This part holds one geared rotor drive in the pod of a toy quadcopter and fixes the gears' centre distance at 12.6 mm. We need 400,000 a year.

Datum: the rotor's axis in the body's seam, x outward, z down in flight. The motor, 8.5 x 20 mm, stands at x −12.6 with its shaft face at z 1.5, body upward; it runs warm. Its 4.6 mm pinion is already fitted and must pass through. The rotor's shaft turns in two bushes, 2 x 5 x 2.5. The gear's hub starts at z 1.3 and the propeller's at −17.3; leave 0.3 mm at each. Gear teeth start at z 3.2.

The pod's inner wall has a 14.1 mm radius. At ±60° from x, ribs in the two shells face each other from radius 11.8, at z 0 and 2.08. A 1.4 x 5 screw comes up at x −25, against a shell face at z 2.

Lift is 0.5 N. In a fall the hub may be pushed down with 50 N.

Both axes belong in one piece, so that no joint or warped shell can shift the mesh. Injection moulded PA6 is tough and stands the motor's heat.

The motor sits in a sleeve with 0.06 mm of room at its floor and four ribs that it crushes by 0.1 mm, which absorbs moulding scatter. Two windows of 4.6 x 7 mm cool it. A 5.4 mm hole in the floor passes the pinion. The bushes press into ribbed seats at the ends of an 18 mm tube, as far apart as the two hubs allow, to resist tilt.

Two legs run out at ±60° between the shells' ribs. Each is 3.2 mm wide and 2.08 mm thick, with a 1 mm web up to 3.6 mm deep near the tube. This T section is for the 50 N fall; I estimate 80 N, to be tested. A webbed tail ends in the screw's boss, so the part stands on three points. Two slides form the windows.

CAD program (build123d, mm):

```python
"""Motor carrier."""

import math
from functools import cache
from build123d import *

WALL = 0.92
CRUSH, SLACK = 0.1, 0.06  # a side: how far a seat's ribs are crushed by the bought part, and the room between them
PILOT_D = 1.1
BOSS_D = 3.2
CARRIER_SCREW = -25
CARRIER_SEAT = 2
POD_R, POD_H = 15, 3
MODULE = 0.4
PINION_TEETH = 9
GEAR_TEETH = 54
MOTOR_X = -MODULE * (PINION_TEETH + GEAR_TEETH) / 2
MOTOR_D = 8.5
MOTOR_Z = 1.5
BUSH_D = 5
BUSH_L = 2.5
TUBE_FROM = -17
TUBE_TO = 1
CARRIER_WALL, SLEEVE_FROM, FOOT_ANGLE = 0.8, -12, 60
LEG_W, LEG_T, LEG_RIB, FOOT_R = 3.2, POD_H - WALL, 3.6, 11.8


def block(x0, x1, y0, y1, z0, z1, taper=0.0):
    """A box between the given faces; it narrows by taper from z0 to z1."""
    with BuildPart() as box:
        with BuildSketch(Plane.XY.offset(z0)):
            with Locations(((x0 + x1) / 2, (y0 + y1) / 2)):
                Rectangle(abs(x1 - x0), abs(y1 - y0))
        extrude(amount=z1 - z0, taper=taper)
    return box.part


def post(d, z0, z1, taper=0.0):
    """A round boss or core pin, d across at z0; it narrows by taper toward z1."""
    with BuildPart() as pin:
        with BuildSketch(Plane.XZ):
            Polygon((0, z0), (d / 2, z0), (d / 2 - abs(z1 - z0) * math.tan(math.radians(taper)), z1), (0, z1), align=None)
        revolve(axis=Axis.Z)
    return pin.part


def ribbed_seat(d, mouth, floor, taper=0.0):
    """The hole for a bought round part of diameter d: it has room all round, and four ribs that the part crushes."""
    with BuildPart() as seat:
        add(post(d + 2 * SLACK, floor, mouth, -taper))
        with PolarLocations(d / 2 - CRUSH + 0.3, 4, 45):
            add(post(0.6, floor, mouth), mode=Mode.SUBTRACT)
        add(post(d + 2 * SLACK + 0.5, mouth, mouth + math.copysign(0.7, floor - mouth), 30))
    return seat.part


def sleeve_windows():
    """Cooling windows in the motor's sleeve."""
    with BuildPart() as windows:
        with BuildSketch(Plane.XZ):
            with Locations((MOTOR_X, SLEEVE_FROM / 2)):
                RectangleRounded(4.6, 7, 0.8)
        extrude(amount=30, both=True)
    return windows.part


@cache
def make_motor_carrier():
    sleeve, tube, plate = MOTOR_D + 2 * CARRIER_WALL, BUSH_D + 2 * CARRIER_WALL, TUBE_TO
    with BuildPart() as leg:  # a T section from tube to foot, for a fall on the propeller's hub
        add(block(0, POD_R, -LEG_W / 2, LEG_W / 2, 0, LEG_T))
        add(post(2 * (POD_R - WALL - 0.2), -1, 3), mode=Mode.INTERSECT)
        add(post(tube, -1, 3), mode=Mode.SUBTRACT)
        add(block(2, tube, -LEG_W / 2, LEG_W / 2, 0, plate))
        with BuildSketch(Plane.XZ):
            Polygon((2, 0), (2, -LEG_RIB), (5, -LEG_RIB), (FOOT_R - 0.4, -0.8), (FOOT_R - 0.4, 0), align=None)
        extrude(amount=0.5, both=True)
    with BuildPart() as carrier:
        add([post(tube + 0.5, 0, TUBE_FROM, 1), post(tube + 0.5, 0, plate)])
        with Locations((MOTOR_X, 0)):
            add([post(sleeve + 0.5, 0, SLEEVE_FROM, 0.9), post(sleeve + 0.5, 0, MOTOR_Z + 0.9, 12)])
        add(block(MOTOR_X, 0, -0.65, 0.65, 0, SLEEVE_FROM + 0.5, 1))
        add(block(CARRIER_SCREW, 0, -1.5, 1.5, 0, plate))
        with PolarLocations(0, 2, -FOOT_ANGLE, 4 * FOOT_ANGLE):
            add(leg.part)
        add(block(CARRIER_SCREW, MOTOR_X, -0.45, 0.45, 0, -2.5))
        with Locations((CARRIER_SCREW, 0)):
            add([post(BOSS_D, 0, CARRIER_SEAT), post(BOSS_D, 0, -2.8)])
            add(post(PILOT_D, -4, 3), mode=Mode.SUBTRACT)
        with Locations((MOTOR_X, 0)):  # seat for an 8.5 mm motor can, and a way through for its pinion
            add([ribbed_seat(MOTOR_D, SLEEVE_FROM, MOTOR_Z, 0.6), post(5.4, 0, 4)], mode=Mode.SUBTRACT)
        for z, way in ((TUBE_FROM, 1), (TUBE_TO, -1)):  # seats for 2 x 5 x 2.5 bushes
            add(ribbed_seat(BUSH_D, z, z + way * BUSH_L), mode=Mode.SUBTRACT)
        add(post(BUSH_D - 0.8, TUBE_FROM, TUBE_TO, 0.6), mode=Mode.SUBTRACT)
        add(sleeve_windows(), mode=Mode.SUBTRACT)
    return carrier.part


result = make_motor_carrier()
```
